- Balances 90 g mm of eccentric masses on a motor shaft that turns at 1,400 rpm.
- The shaft is 9.98 across. A 3 mm wide key stands 1.2 above it, on the side of the eccentric masses.
- Datum: front face of the eccentric, z forward. The shaft ends at z = 7.5, the key at z = 5.5.
- An M4 button screw, head 2.2 high, on a washer 12 across and 1.6 thick, must clamp this piece and the eccentric along the shaft.
- A moving screw end comes back to z = 13.5.
- It goes on last, through a toothed bore of 28.4 that is centred on the shaft.
- Light grease. One per actuator, 300 a year.

The toothed bore sets the radius and the moving screw the length, so the moment has to come from a dense, simple shape: a half disc of C45 opposite the key. Its radius is 13.8, which passes the 28.4 bore with 0.4 mm to spare.

It is 8 mm long. That stands 0.5 beyond the shaft's end, so the washer clamps the weight and not the shaft, and leaves 1.7 mm between screw head and moving screw. The half disc gives 2/3 x 13.8³ x 8 x 0.00785 = 110 g mm. The bore takes away 5 and the 15.6 hub on the other side 15, which leaves the 90 asked for.

The slug is faced and reamed, the outline milled with 4.5 mm radii beside the hub, and the keyway broached. The key fixes the weight's direction, so nobody has to set it. It corrects static unbalance only; a small couple remains.

The model, in OpenSCAD:

```openscad
// Counterweight. It balances the 90 g mm of wheel, bearing and eccentric.

$fn = 96;
eps = 0.01;

EDGE = 0.3;
WEIGHT_D = 27.6;
WEIGHT_HUB_D = 15.6;
WEIGHT_L = 8;
KEY_W = 3;
KEYWAY = 1.4;
SHAFT_D = 10; // 6000

module keyway(length) {
    translate([0, -KEY_W / 2, -eps])
        cube([SHAFT_D / 2 + KEYWAY, KEY_W, length + 2 * eps]);
}

WEIGHT_FILLET = 4.5;

module weight_outline() {
    offset(r = -WEIGHT_FILLET) offset(delta = WEIGHT_FILLET)
        union() {
            intersection() {
                circle(d = WEIGHT_D);
                translate([-WEIGHT_D, -WEIGHT_D])
                    square([WEIGHT_D, 2 * WEIGHT_D]);
            }
            circle(d = WEIGHT_HUB_D);
        }
}

module bore() {
    r = SHAFT_D / 2;
    rotate_extrude()
        polygon([
            [0, -eps],
            [r + EDGE, -eps],
            [r + EDGE, 0],
            [r, EDGE],
            [r, WEIGHT_L - EDGE],
            [r + EDGE, WEIGHT_L],
            [r + EDGE, WEIGHT_L + eps],
            [0, WEIGHT_L + eps]
        ]);
}

difference() {
    linear_extrude(WEIGHT_L) weight_outline();
    bore();
    keyway(WEIGHT_L);
}
```
